Please design the middle length of the bridge girder for our glass manipulator; we need 12 a year. Take the left end and the mid-height of the front face as datum. Shorter lengths of the same section are welded on at 0 and 6,000 mm, over backing rings inside the section, and rest on runways 2,200 mm further out. A carriage of 2,000 kg hangs 310 mm in front of the face and can stand anywhere along it. Two rows of rail strips, 63 mm wide, are welded to the face at 165 mm above and below mid-height, and a row of rack strips, 38 mm wide, at 106 mm above it.

Switch plates are held by M6 screws at 230, 5,170 and 5,870 mm, 15 mm above mid-height, and at 3,060, 3,760, 4,460 and 5,160 mm, 30 mm below it. The carriage's deck passes 280 mm above mid-height, and a cable trough begins 210 mm behind the face. The finished girder is capped at both ends and then stress relieved in a furnace. Our stock is 6 m long.

The span is 10.4 m, so the carriage bends this length with 19.6 kN x 10.4 / 4 = 51 kN·m. The girder with its rails, racks and trough weighs about 150 kg per metre, which adds 1.5 kN/m x 10.4² / 8 = 20 kN·m and makes 71 kN·m. The carriage also hangs to one side and twists the girder, which calls for a closed section. A hollow section of 406 x 152 mm with a 9.5 mm wall, in S355, gives 73 MPa in bending and about 7 MPa in torsion. Its height takes both rail rows, and its depth stays clear of the trough.

It is sawn to 6,000 mm, one full stock length, so there are only two splices. The bar has to be ordered with a few millimetres over for trimming. Both ends are bevelled at 30 degrees with a 1.5 mm root face, for a butt weld through the whole wall. The seven M6 threads go straight into the wall, which gives them 9.5 mm. A 50 mm hole in the front face vents the box, as air trapped in a capped girder would build up pressure in the furnace.

The model, in build123d:

```python
"""Middle girder, drawn on end: z runs along it from the left end, x points down and -y to the front.

The origin is on the section's axis, 76.2 mm behind the brief's datum. GIRDER_MID, SPLICES and the cams (the switch plates)
are counted from a point 1,600 mm along the girder.
"""

import math
from collections import namedtuple
from build123d import *

Y = Vector(0, 1, 0)
Z = Vector(0, 0, 1)
UP = (Align.CENTER, Align.CENTER, Align.MIN)
BOTH = (-1, 1)
Tube = namedtuple("Tube", "w h wall length")  # corner radius: two walls
Bar = namedtuple("Bar", "w h length")
Holes = namedtuple("Holes", "kind d spots depth along pitch")
COARSE = {3: 0.5, 4: 0.7, 5: 0.8, 6: 1, 8: 1.25, 10: 1.5, 12: 1.75, 14: 2, 16: 2}
SUNK_HEAD = 13.44  # ISO 10642 M6
DRILL_POINT = math.tan(math.radians(31))


def holes(kind, d, spots, depth, along=-Z, pitch=None):
    """kind: through, sunk (through and countersunk), blind, flat (a counterbore), reamed, tapped or tapped blind."""
    return Holes(kind, d, [tuple(p) for p in spots], depth, tuple(along), pitch or COARSE.get(d))


T8 = 7.94
T10 = 9.53
T13 = 12.7
T19 = 19.05
LIFT_CAM, TRAVEL_CAM = Bar(T19, T13, 220), Bar(T19, T8, 2200)  # they pass 3 to 4 mm from inductive switches
END_CAM = TRAVEL_CAM._replace(length=LIFT_CAM.length)
SHORT_CAM_SPOTS, TRAVEL_CAM_SPOTS = (30, 190), (50, 750, 1450, 2150)
GIRDER, GIRDER_MID, WELD_BEVEL, ROOT_FACE = Tube(406.4, 152.4, T10, 6000), 1400, 30, 1.5
SPLICES = [GIRDER_MID + s * GIRDER.length / 2 for s in BOTH]
BEVEL_RUN = (GIRDER.wall - ROOT_FACE) * math.tan(math.radians(WELD_BEVEL))
TRAVEL = 8000
ZONE_SWITCH, STATION_SWITCH, END_SWITCH, END_WARNING, ZONE_FROM = (-300, 15), (300, -30), (300, 58), 80, 2420


def cam_pair(switch, cam, reach):
    """Left end and height of the two cams that a switch meets so far from the middle of the travel."""
    return [(GIRDER_MID + switch[0] + s * reach - cam.length * (s < 0), switch[1]) for s in BOTH]


def girder_holes(start, tube):
    spots = [(x + spot - start, z) for _, cams, screws in GIRDER_CAMS for x, z in cams for spot in screws]
    return [holes("tapped", 6, [(-z, -tube.h / 2, x) for x, z in spots if 0 < x < tube.length], tube.wall, Y)]


GIRDER_CAMS = [("Travel cam", cam_pair(ZONE_SWITCH, TRAVEL_CAM, ZONE_FROM) + [(1410, STATION_SWITCH[1])], TRAVEL_CAM_SPOTS),
               ("End cam", cam_pair(END_SWITCH, END_CAM, TRAVEL / 2 - END_WARNING), SHORT_CAM_SPOTS)]
MIDDLE_GIRDER_HOLES = girder_holes(SPLICES[0], GIRDER) + [holes("through", 50, [(-40, -GIRDER.h / 2, 3650)], T10, Y)]  # vent


def hollow_section(tube):
    with BuildSketch() as section:
        RectangleRounded(tube.w, tube.h, 2 * tube.wall)
        RectangleRounded(tube.w - 2 * tube.wall, tube.h - 2 * tube.wall, tube.wall, mode=Mode.SUBTRACT)
    return section.sketch


def tap_drill(row):
    """Diameter and depth of the core hole of a blind thread."""
    return round(row.d - row.pitch + 0.001, 1), row.depth + 3 * row.pitch


def drill(*rows):
    for row in rows:
        mouths = [Plane(spot, z_dir=row.along) for spot in row.spots]
        with Locations(*mouths):
            Cylinder(row.d / 2, row.depth, align=UP, mode=Mode.SUBTRACT)
            if row.kind == "sunk":
                Cone(SUNK_HEAD / 2, 0, SUNK_HEAD / 2, align=UP, mode=Mode.SUBTRACT)
            if row.kind in ("blind", "reamed", "tapped blind"):
                d, depth = tap_drill(row) if row.kind == "tapped blind" else (row.d, row.depth)
                Cylinder(d / 2, depth, align=UP, mode=Mode.SUBTRACT)
                with Locations((0, 0, depth)):
                    Cone(d / 2, 0, d / 2 * DRILL_POINT, align=UP, mode=Mode.SUBTRACT)


tube = GIRDER
spliced = [0, -1]
rows = MIDDLE_GIRDER_HOLES

with BuildPart() as girder:
    extrude(hollow_section(tube), tube.length)
    for k in spliced:
        end = girder.faces().sort_by(Axis.Z)[k]
        chamfer(end.outer_wire().edges(), tube.wall - ROOT_FACE, BEVEL_RUN, reference=end)
    drill(*rows)

result = girder.part
```
